Closes the underside of a servo and carries the free finger of a two-finger gripper. Datum: midway between the finger pivots, on the face where the servo stands. y is rearward, z up, mm.

- Servo: 22.8 × 12.2, above the face. Its output collar, 11.6 across, reaches 4 down at x 5.4; a dome 5.6 across stands beside it at x -1.2.
- Free finger: pivots at x -5.4. Its bore is 4.5 to 4.6, from z -5.9 to -11.1; a washer and a 2.2 × 8 tapping screw keep it on from below.
- Servo holder above: 2.2 × 8 screws at (±7, 8.4). Its hooks round the servo's front corners reach in to x ±10.9.
- Building bricks, 4.9 holes at 8 pitch with counterbores 6.2 across and 0.8 deep, are to plug on in front, 16 apart at z 11.2, pressed with 20 N.
- Load: a 10 N knock upward on the finger, 35.5 from its pivot.
- 5,000 a year; two mould slides at most.

The finger's pivot takes the hardest knock, so the material is PA6. The pivot is a post moulded in one with the plate: 4.4 mm across below a 6.4 mm shoulder. It ends 0.2 mm beyond the finger, so the washer clamps on the post and the finger stays free.

A knock of 10 N at 35.5 mm puts 355 N mm on the post. With its screw hole, the section at the shoulder has a modulus of 8.2 mm³, which gives 43 MPa. That is close to the limit of moist nylon, so this post and its root are the first things to test.

The plate is 1.5 mm thick with a rim 3.6 mm deep. A keyhole opening clears the servo's collar and dome, and cuts into one side of the post's root.

In front a shield 2.3 mm thick covers the servo and carries two hollow pins, 8 mm long, for bricks. It has two windows with a small tongue in each. The mould parts at the servo's face, and one slide forms the shield's front, windows and pins. It also reaches down over the plate's front edge, where it forms a dimple 0.6 mm deep.

The model, in CadQuery:

```python
"""Gripper frame. z = 0 is the face on which the servo stands; the origin lies between the two pivots."""

import math
import cadquery as cq

DRAFT = 1
DEEP_DRAFT = 0.6  # on tall walls that locate something
BRICK_PITCH = 8
BRICK_PIN = 4.8
TAP_PILOT = 1.7
TAP_CLEAR = 2.5
TAP_RECESS = 4.6
TAP_L = 8
LEAD_IN = 0.3
SERVO_TOP = 6.8
SERVO_COLLAR_D = 11.6
SERVO_COLLAR_H = 4
SERVO_DOME_D = 5.6
SERVO_DOME_X = -6.6
SERVO_Y, SERVO_Z = -47.7, 34.7  # the ears' upper face
FRAME_Z = SERVO_Z - SERVO_TOP
MODULE = 0.6
TEETH = 18
PIVOT_X = MODULE * TEETH / 2
FINGER_TOP = 22
POST_D = 4.4
POST_L = 5.2
POST_SHOULDER_D = 6.4
POST_SHOULDER_Z, POST_TIP_Z = FINGER_TOP + 0.1, FINGER_TOP - POST_L - 0.2
MOUNT_Y = -39.3  # the servo holder's back face
FRAME_SCREW_X = 7
FRAME_SEAT = 2.3
FRAME_X, FRAME_FRONT, FRAME_REAR, FRAME_H, FRAME_PLATE = 12.7, 8.7, 11.7, 3.6, 1.5
SHIELD_X, SHIELD_T, SHIELD_H, PEG_Z, PEG_L = 10.4, 2.3, 14.2, 11.2, 8
WINDOW_X, WINDOW_Z, WINDOW_W, WINDOW_H = 6.8, 3.4, 4, 5.5
TONGUE_W, TONGUE_H, TONGUE_OUT, SHIELD_CHAMFER = 2, 2.4, 0.5, 0.7
DIMPLE_X, DIMPLE_Z, DIMPLE_D, DIMPLE_DEEP = -3.4, -1, 1, 0.6
SIDES = (1, -1)


def lean(height, angle=DRAFT):
    return abs(height) * math.tan(math.radians(angle))


def mirrored(half):
    """The whole of an outline from its +x half."""
    return half + [(-x, y) for x, y in reversed(half)]


def block(x0, x1, y0, y1, z0, z1):
    return cq.Workplane("XY").box(x1 - x0, y1 - y0, z1 - z0, centered=False).translate((x0, y0, z0))


def rounded(width, height, radius):
    return cq.Sketch().rect(width, height).vertices().fillet(radius)


def taper(d0, d1, z0, z1):
    """A round post or hole along z: d0 at z0, d1 at z1."""
    return (
        cq.Workplane("XZ")
        .polyline([(0, z0), (d0 / 2, z0), (d1 / 2, z1), (0, z1)])
        .close()
        .revolve(360, (0, 0, 0), (0, 1, 0))
    )


def post(d, z0, z1, draft=0.0):
    return taper(d, d - 2 * lean(z1 - z0, draft), z0, z1)


def bore(d, z0, z1, draft=0.0):
    """A hole of d at z0 that widens toward z1."""
    return taper(d, d + 2 * lean(z1 - z0, draft), z0, z1)


def lead_in(d, mouth, way):
    """Chamfers the mouth of a hole that runs on from there along way * z."""
    return taper(d + 2 * LEAD_IN, d, mouth, mouth + way * LEAD_IN)


def pilot(mouth, end):
    """A drafted blind hole in which a tapping screw forms its thread."""
    hole = bore(TAP_PILOT + 0.1 - 2 * lean(end - mouth, DEEP_DRAFT), end, mouth, DEEP_DRAFT)
    return hole.union(lead_in(TAP_PILOT + 0.05, mouth, 1 if end > mouth else -1))


def servo_keyhole(depth):
    """Room for the servo's collar and gear dome, in the gripper frame."""
    collar = cq.Workplane("XY").center(PIVOT_X, 0).circle(SERVO_COLLAR_D / 2 + 0.1).extrude(-depth)
    dome = cq.Workplane("XY").center(PIVOT_X + SERVO_DOME_X, 0).circle(SERVO_DOME_D / 2 + 0.2).extrude(-depth)
    return collar.union(dome)


shoulder, tip, back = POST_SHOULDER_Z - FRAME_Z, POST_TIP_Z - FRAME_Z, SHIELD_T - FRAME_FRONT
middle = (FRAME_REAR - FRAME_FRONT) / 2

# the plate with its rim, drafted downward
frame = (
    cq.Workplane("XY")
    .placeSketch(rounded(2 * FRAME_X, FRAME_FRONT + FRAME_REAR, 1.5))
    .extrude(FRAME_H, taper=DRAFT)
    .rotate((0, 0, 0), (0, 1, 0), 180)
    .translate((0, middle, 0))
)
pocket = (
    cq.Workplane("XY", origin=(0, middle, -FRAME_PLATE))
    .placeSketch(rounded(2 * FRAME_X - 2.4, FRAME_FRONT + FRAME_REAR - 2.4, 0.5))
    .extrude(-FRAME_H)
)
frame = frame.cut(pocket)

# the follower's post
follower = (
    taper(POST_SHOULDER_D + 0.2, POST_SHOULDER_D, -FRAME_PLATE, shoulder)
    .union(taper(POST_D, POST_D - 0.1, shoulder, tip + LEAD_IN))
    .union(taper(POST_D - 0.1, POST_D - 0.1 - 2 * LEAD_IN, tip + LEAD_IN, tip))
    .cut(pilot(tip, tip + TAP_L + 0.2))
)
frame = (
    frame.union(follower.translate((-PIVOT_X, 0, 0)))
    .cut(bore(TAP_PILOT, 0, tip + TAP_L + 1.2).translate((-PIVOT_X - 0.9, 0, 0)))  # cores the post's root out
    .cut(servo_keyhole(SERVO_COLLAR_H + 0.2))
)

for side in SIDES:
    screw = (side * FRAME_SCREW_X, MOUNT_Y - SERVO_Y, 0)
    frame = (
        frame.union(post(TAP_RECESS + 0.4, -FRAME_PLATE, -FRAME_SEAT).translate(screw))
        .cut(bore(TAP_RECESS, -FRAME_SEAT, -FRAME_H).translate(screw))
        .cut(bore(TAP_CLEAR, 0, -FRAME_SEAT).translate(screw))
    )

# the shield in front of the servo
shield = (
    cq.Workplane("XZ", origin=(0, -FRAME_FRONT, 0))
    .polyline(mirrored([(SHIELD_X, 0), (SHIELD_X - lean(SHIELD_H, DEEP_DRAFT), SHIELD_H)]))
    .close()
    .extrude(-SHIELD_T)
    .edges("|Y and >Z")
    .fillet(2)
)
window = cq.Workplane("XY").box(WINDOW_W, 2 * SHIELD_T, WINDOW_H).edges("|Y").fillet(0.5)
sill = WINDOW_Z - WINDOW_H / 2
for side in SIDES:  # a tongue stands in each window
    x = side * WINDOW_X
    shield = shield.cut(window.translate((x, back - SHIELD_T / 2, WINDOW_Z))).union(
        block(x - TONGUE_W / 2, x + TONGUE_W / 2, -FRAME_FRONT - TONGUE_OUT, back, sill, sill + TONGUE_H)
    )
trim = (
    cq.Workplane("YZ")
    .polyline([(back, 0), (back + 0.1, SHIELD_H), (back - lean(SHIELD_H, DEEP_DRAFT), SHIELD_H)])
    .close()
    .polyline(
        [
            (-FRAME_FRONT, SHIELD_H - SHIELD_CHAMFER),
            (SHIELD_CHAMFER - FRAME_FRONT, SHIELD_H),
            (-FRAME_FRONT, SHIELD_H),
        ]
    )
    .close()
    .extrude(FRAME_X, both=True)
)
frame = frame.union(shield.cut(trim))

dimple = bore(DIMPLE_D, -DIMPLE_DEEP, 0).rotate((0, 0, 0), (1, 0, 0), 90)
frame = frame.cut(dimple.translate((DIMPLE_X, -FRAME_FRONT, DIMPLE_Z)))

# hollow brick pins
pin = (
    post(5.8, 0, 0.8)
    .union(post(BRICK_PIN + 0.1, 0.8, PEG_L, DEEP_DRAFT))
    .cut(bore(2.8, 0, PEG_L, DEEP_DRAFT))
    .rotate((0, 0, 0), (1, 0, 0), 90)
)
for side in SIDES:
    frame = frame.union(pin.translate((side * BRICK_PITCH, -FRAME_FRONT, PEG_Z)))

result = frame
```
